- Joins rail blocks, ball nut and platform arm in a wafer-cassette lift.
- Datum corner, carriage at the top: x up, y toward operator; z=0 at the block tops.
- Four blocks, 34 wide: x=276/342, y=58/147, each with M4 threads on 26 × 26, 5 deep.
- Nut housing, z=0: M5 threads x=288/312, y=92/120.
- Platform arm, standing on z=10: M5 threads x=298/338/378, y=222/252; 4 mm dowels x=298/378, y=237.
- Bumpers, 10 across, at y=115, z=5: they must meet it at x=238 and x=374.
- Room: it leaves the column's cover between z=−3 and z=19. Beyond y=180 a fixed shelf passes at z=−4. At the bottom of travel a cord holder overlaps it by 10, down to z=10, from y=178 to 199.
- Load: 100 N downward at z=343.
- 18 to 28 °C, isopropanol. 150 a year.

Everything that the lift raises hangs on this plate, so one flat piece joins it: 136 × 129 over the blocks, with a tongue that leaves the cover and widens to 110 under the platform arm. It is milled from 6061 and anodised dark.

A lip 2 deep along the underside bears on the front blocks and aligns the plate with their rail. Lip and block seats are cut in one set-up.

The arm's M5 screws come from below and are sunk 5.5. Standing proud, their 5 high heads would hit the shelf 4 below.

At the bottom of travel the cord holder would rub on the top face, so a channel 3 deep crosses the tongue there. This is the tongue's thinnest section, 94 × 7. A hand on the platform twists it to 100 × 340 / (94 × 7² / 3) = 22 MPa, well below yield.

The bumpers meet the middle of the 10 thickness.

The model, in CadQuery:

```python
"""Carriage plate."""

import cadquery as cq

CLEAR = {2: 2.4, 2.5: 2.9, 3: 3.4, 4: 4.5, 5: 5.5, 6: 6.6}
COUNTERBORE = {3: (6.5, 3.5), 4: (8, 4.5), 5: (10, 5.5)}
MILLED_R = 6.5
DOWEL_D = 4
DOWEL_PRESS = DOWEL_D - 0.02
STROKE, OVERTRAVEL = 210, 5  # working stroke, and the way on to each bumper
LIFT_DOWN, LIFT_UP = -STROKE - OVERTRAVEL, OVERTRAVEL
COL_X = (1, 389)
BAR_T = 12
BUMPER_H = 10
RAIL_Y = (58, 147)
GUIDE_W = 34
GUIDE_HOLES = 26
GUIDE_X = (276, 342)
CORNERS = [(a, b) for a in (-1, 1) for b in (-1, 1)]
BLOCK_THREADS = [(a * GUIDE_HOLES / 2, b * GUIDE_HOLES / 2) for a, b in CORNERS]
GUIDE_SCREWS = [(x + u, y + v) for y in RAIL_Y for x in GUIDE_X for u, v in BLOCK_THREADS]
CARRIAGE_T = 10
CARRIAGE_X = (COL_X[0] + BAR_T + BUMPER_H - LIFT_DOWN, COL_X[1] - BUMPER_H - LIFT_UP)
CARRIAGE_Y, CARRIAGE_LIP = (38, 167), 2  # the lip is the datum edge of the front blocks
TONGUE_X, TONGUE_Y = (280, 390), (186, 268)  # it leaves through the slot between column and cover
HOLDER_X = 280
HOLDER_SCREWS = [(HOLDER_X + x, y) for x in (8, 32) for y in (92, 120)]
ROOT_SCREWS = [(x, y) for x in (298, 338, 378) for y in (222, 252)]
ROOT_DOWELS = [(298, 237), (378, 237)]
POST_WAY, POST_WAY_DEPTH = (175, 203), 3  # a channel in the carriage's tongue passes under the cord holder


def block(xs, ys, zs):
    """A box between limits."""
    return cq.Workplane("XY", origin=(xs[0], ys[0], zs[0])).box(
        xs[1] - xs[0], ys[1] - ys[0], zs[1] - zs[0], centered=False
    )


plate = (
    cq.Workplane("XY")
    .polyline([
        (CARRIAGE_X[0], CARRIAGE_Y[0]),
        (CARRIAGE_X[1], CARRIAGE_Y[0]),
        (CARRIAGE_X[1], TONGUE_Y[0]),
        (TONGUE_X[1], TONGUE_Y[0]),
        (TONGUE_X[1], TONGUE_Y[1]),
        (TONGUE_X[0], TONGUE_Y[1]),
        (TONGUE_X[0], CARRIAGE_Y[1]),
        (CARRIAGE_X[0], CARRIAGE_Y[1]),
    ])
    .close()
    .extrude(CARRIAGE_T)
    .edges("|Z")
    .edges(
        cq.selectors.NearestToPointSelector((TONGUE_X[0], CARRIAGE_Y[1], CARRIAGE_T / 2))
        + cq.selectors.NearestToPointSelector((CARRIAGE_X[1], TONGUE_Y[0], CARRIAGE_T / 2))
    )
    .fillet(MILLED_R)
)
plate = plate.union(block(CARRIAGE_X, (RAIL_Y[1] + GUIDE_W / 2, CARRIAGE_Y[1]), (-CARRIAGE_LIP, 0)))
plate = plate.cut(block(TONGUE_X, POST_WAY, (CARRIAGE_T - POST_WAY_DEPTH, CARRIAGE_T)))

top = cq.Workplane("XY", origin=(0, 0, CARRIAGE_T))
plate = plate.copyWorkplane(top).pushPoints(ROOT_DOWELS).hole(DOWEL_PRESS, CARRIAGE_T)
plate = plate.copyWorkplane(top).pushPoints(GUIDE_SCREWS).cboreHole(CLEAR[4], *COUNTERBORE[4], CARRIAGE_T)
plate = plate.copyWorkplane(top).pushPoints(HOLDER_SCREWS).cboreHole(CLEAR[5], *COUNTERBORE[5], CARRIAGE_T)

# the root screws enter from below
bore_d, bore_depth = COUNTERBORE[5]
bottom = cq.Workplane("XY")
plate = plate.copyWorkplane(bottom).pushPoints(ROOT_SCREWS).circle(CLEAR[5] / 2).cutBlind(CARRIAGE_T)
plate = plate.copyWorkplane(bottom).pushPoints(ROOT_SCREWS).circle(bore_d / 2).cutBlind(bore_depth)

result = plate
```
